When a drone's parcel hook is home in its dock, this ring presses the hook's jaw shut so that a bump from below cannot release the parcel. It slides vertically in a plastic bore of 27.5 mm and must rise 7 mm from rest. The hook's 18 mm barrel passes through it, and the jaw's back pushes up on its lower face. A coil spring of 23.5 mm outside diameter bears down on it with about 3.5 N when the hook is home, and 2.2 N at rest, where its lower end is 5 mm above the ring's lower face and its upper end 18 mm higher. Two 2 mm pins, 6 mm long, must project into slots in the bore's wall to keep the ring in. The two slots face each other, are 2.6 mm wide and run from 1.5 to 10.5 mm above the resting ring's lower face. It runs dry, outdoors; 40 are made a year.

It must never stick with as little as 2.2 N behind it, and nobody will oil it. Acetal slides dry on plastic and turns cleanly, so the ring is turned from bar.

At 27 mm outside it has 0.25 mm of play all round. A length of 15 mm, over half its diameter, keeps it from tilting and jamming. Fully raised, its top still stops 1 mm short of the spring's upper seat.

The bore is 18.8 mm, with a 1 mm chamfer at the mouth to lead the barrel in. Above 5 mm it opens to 24 mm, which houses the spring and leaves a 1.5 mm wall.

The solid lower 5 mm takes the jaw's push and the pins. A 1.95 mm cross hole through its middle grips each 2 mm pin over 3.5 mm, and leaves 2.5 mm standing out into the slots.

CAD program (CadQuery, mm):

```python
"""Dock collar."""

import cadquery as cq

COLLAR_D, COLLAR_BORE, COLLAR_MOUTH, COLLAR_L, COLLAR_SEAT, COLLAR_SEAT_D = 27, 18.8, 1, 15, 5, 24  # it presses the docked hook's jaw shut
COLLAR_PIN_Z = 2.5
COLLAR_PIN_HOLE = 1.95


def turned(profile):
    """A round piece from its half section (radius, z)."""
    return cq.Workplane("XZ").polyline(profile).close().revolve(360, (0, 0), (0, 1))


r, bore, seat = COLLAR_D / 2, COLLAR_BORE / 2, COLLAR_SEAT_D / 2
collar = turned([(bore + COLLAR_MOUTH, 0), (r, 0), (r, COLLAR_L - 0.5), (r - 0.5, COLLAR_L), (seat, COLLAR_L), (seat, COLLAR_SEAT), (bore, COLLAR_SEAT), (bore, COLLAR_MOUTH)])
pin_hole = cq.Workplane("XZ").center(0, COLLAR_PIN_Z).circle(COLLAR_PIN_HOLE / 2).extrude(r, both=True)

result = collar.cut(pin_hole)
```
